The starting shaft of a small two-stroke engine turns in the die-cast aluminium rear cover and needs a bearing there. Distances run rearward from the cover's front face.

- The cover's bore is 8 mm, open at the front, and ends at a lip at 14.1 mm.
- A 6 × 1.2 mm O-ring lies against the lip. It needs about 1.7 mm of length and must be kept in.
- The shaft's journal is 6.45 mm from 0.2 to 12.1 mm, then 6 mm. At the front a cone widens it to 7.05 mm at its disc, 0.1 mm ahead of the face.
- During a start, up to 190 N acts sideways on the disc, 3 mm ahead of the face, for about four turns. The shaft stands still while the engine runs.
- Oily methanol mist, hot crankcase.
- 20,000 a year.

Steel turning in cast aluminium under an overhung load would wear the cover, so a phosphor-bronze bush, turned from bar, goes between them. Its 8.03 mm outside is a 0.03 mm press in the bore, with 0.2 mm chamfers to start it.

The length is 12.4 mm. That supports nearly the whole journal and leaves 1.7 mm before the lip, so the bush's rear end also closes the O-ring's groove. The 6.5 mm bore gives 0.05 mm of running play before pressing takes up a little.

The mean pressure is 190 / (6.5 × 11.8) = 2.5 MPa. It is higher at the front edge because the load overhangs, but the shaft turns only during starts. A 0.3 mm chamfer, opening to 7.1 mm, clears the cone beside the disc.

CAD program (CadQuery, mm):

```python
"""Cover bush. z runs rearward, and the cover's front face lies at z = 6.1."""

import cadquery as cq

tight = 0.03
spigot_x = 6.1
shaft_d = 6.5
shaft_bush_d = 8
bush_x = 18.5

bush = (
    cq.Workplane("XY", origin=(0, 0, spigot_x))
    .circle((shaft_bush_d + tight) / 2)
    .extrude(bush_x - spigot_x)
    .edges("%CIRCLE")
    .chamfer(0.2)
    .faces(">Z")
    .workplane()
    .hole(shaft_d)
    .faces("<Z")
    .edges(cq.selectors.RadiusNthSelector(0))
    .chamfer(0.3)
)

result = bush
```
